- Holds a robot's 46 mm cable hose where it leaves one moving link for the next.
- The hose lies in a split rubber insert, 52 mm wide and 52 mm high. The insert has a lip at each end, with 50 mm between the lips.
- Seat: a flat pad 96 mm wide and 52 mm long, with two M6 threads 78 mm apart, one each side of the hose.
- The insert must be closed fully to grip the hose.
- The hose swings with every move, and people pull on it.
- Four on each robot, 6,000 a year.

A strap over the insert is enough, provided it stops at the right height. I fold 2 mm DC01 sheet into a hat section, 52 mm wide and 52 mm high inside. When its brims touch the seat the insert is closed, and further tightening can't crush the hose.

The strap is 50 mm long, so it drops between the insert's lips and neither can slide along the other. The brims reach 47 mm from the middle, inside the pad's 48, with a 6.6 mm hole in each at 39 mm. A 10 mm screw head there stays 4 mm clear of the bend.

The blank is laser cut and takes four bends, all with a 2 mm inside radius. That needs no special tool at 6,000 a year. Tumbling takes the sharp edges off before powder coating, since hands and hose both touch them.

CAD program (build123d, mm):

```python
"""Hose clamp."""

import math
from build123d import *

def polar(radius, angle, centre=(0, 0)):
    return centre[0] + radius * math.cos(math.radians(angle)), centre[1] + radius * math.sin(math.radians(angle))


def bearing_of(a, b):
    return math.degrees(math.atan2(b[1] - a[1], b[0] - a[0]))


X = (1, 0, 0)
Y = (0, 1, 0)
Z = (0, 0, 1)
CLEARANCE = {3: 3.4, 4: 4.5, 5: 5.5, 6: 6.6, 8: 9, 10: 11, 12: 13.5, 16: 18}
HAT_THICK = 2
HAT_BRIM = 47
HAT_SCREW = 39
CLAMP = (52, 52, 50)


def tangents(outline):
    """For each circle of an outline: where the line arrives, the arc's middle, where the line leaves, its radius and its sweep."""
    normals = []
    for a, b in zip(outline, outline[1:] + outline[:1]):
        normals.append(bearing_of(a, b) - math.degrees(math.acos((a[2] - b[2]) / math.dist(a[:2], b[:2]))))
    arcs = []
    for k, (u, v, r) in enumerate(outline):
        sweep = (normals[k] - normals[k - 1]) % 360 if r >= 0 else -((normals[k - 1] - normals[k]) % 360)
        arcs.append((*(polar(r, normals[k - 1] + sweep * f, (u, v)) for f in (0, 0.5, 1)), r, sweep))
    return arcs


def plane(axis, level):
    return {"x": Plane.YZ.offset(level), "y": Plane.XZ.offset(-level), "z": Plane.XY.offset(level)}[axis]


def along(axis):
    return Vector({"x": X, "y": Y, "z": Z}[axis])


def sketch(outline, axis="z", level=0):
    with BuildSketch(plane(axis, level)) as shape:
        if len(outline) == 1:
            with Locations(outline[0][:2]):
                Circle(outline[0][2])
        else:
            arcs = tangents(outline)
            with BuildLine():
                for k, (arrive, middle, leave, r, _) in enumerate(arcs):
                    Line(arcs[k - 1][2], arrive)
                    if r:
                        ThreePointArc(arrive, middle, leave)
            make_face()
    return shape.sketch


def prism(outline, axis, start, end, mode=Mode.ADD):
    extrude(sketch(outline, axis, start), end - start, dir=along(axis), mode=mode)


size = CLAMP
rows = [0]

half, high, t = size[0] / 2, size[1], HAT_THICK
foot, shoulder = half + 2 * t, half - t
under = [(-HAT_BRIM, 0, 0), (-foot, 2 * t, 2 * t), (-shoulder, high - t, -t), (shoulder, high - t, -t), (foot, 2 * t, 2 * t), (HAT_BRIM, 0, 0)]
over = [(HAT_BRIM, t, 0), (foot, 2 * t, -t), (shoulder, high - t, 2 * t), (-shoulder, high - t, 2 * t), (-foot, 2 * t, -t), (-HAT_BRIM, t, 0)]
with BuildPart() as piece:
    prism(under + over, "y", -size[2] / 2, size[2] / 2)
    with Locations(*[(side * HAT_SCREW, y, t) for y in rows for side in (1, -1)]):
        Hole(CLEARANCE[6] / 2, t)

result = piece.part
```
